The brand wants two round lenses on the face of its drone camera, and only one of them takes pictures. Please design the other, which is purely decorative.

It sits in a hole 4.26 mm across through a smoked window, 1.0 mm thick at that place, and is glued to the flat painted face behind it. Over the outer 0.4 mm the hole flares to 5.0 mm. Measured from that painted face, the surrounding bezel stands 2.4 mm high; stay below it, so that the ornament is not scratched when the camera is laid down.

From arm's length it should pass for a small coated lens. It carries no load, lives outdoors between 0 and 40 °C, and should cost next to nothing at 200,000 a year.

With no load and a need to shine, tinted acrylic is the natural material: it comes out of the mould glossy and resists scratches better than polycarbonate. Injection moulding gives the whole shape in one shot.

The piece is a disc 4.2 mm across, so it drops into the 4.26 mm hole and centres itself while the glue sets. Its back is flat, for the glue.

A real lens shows a barrel edge and a curved glass, so I model both. A flat rim 0.5 mm wide lies 0.9 mm from the seat, just below the window's surface. Inside it the face steps down 0.1 mm and then rises to a low crown at 1.25 mm. The crown is 0.25 mm proud of the window round it, where it catches a highlight, and more than 1 mm below the bezel's front.

The part in FreeCAD (millimetres):

```python
"""Dummy lens. The second lens in the camera's face is an ornament."""

import math
import FreeCAD as App
import Part
from FreeCAD import Vector

DUMMY = (4.2, -2.0, 4.2)

r = DUMMY[2] / 2

# The dome's corner at (0.8, 1.25) is rounded with a radius of 2
round_r = 2
turn = math.atan2(1.25 - 0.8, (r - 0.6) - 0.8)
run = round_r * math.tan(turn / 2)
start = Vector(0.8 + run * math.cos(turn), 0, 1.25 - run * math.sin(turn))
middle = Vector(0.8 - run + round_r * math.sin(turn / 2), 0, 1.25 - round_r + round_r * math.cos(turn / 2))
end = Vector(0.8 - run, 0, 1.25)

lower = Part.makePolygon([
    end,
    Vector(0, 0, 1.25),
    Vector(0, 0, 0),
    Vector(r, 0, 0),
    Vector(r, 0, 0.9),
    Vector(r - 0.5, 0, 0.9),
    Vector(r - 0.6, 0, 0.8),
    start,
])
dome = Part.Arc(start, middle, end).toShape()
profile = Part.Face(Part.Wire(lower.Edges + [dome]))
lens = profile.revolve(Vector(0, 0, 0), Vector(0, 0, 1), 360)

result = lens
Part.show(result)
```
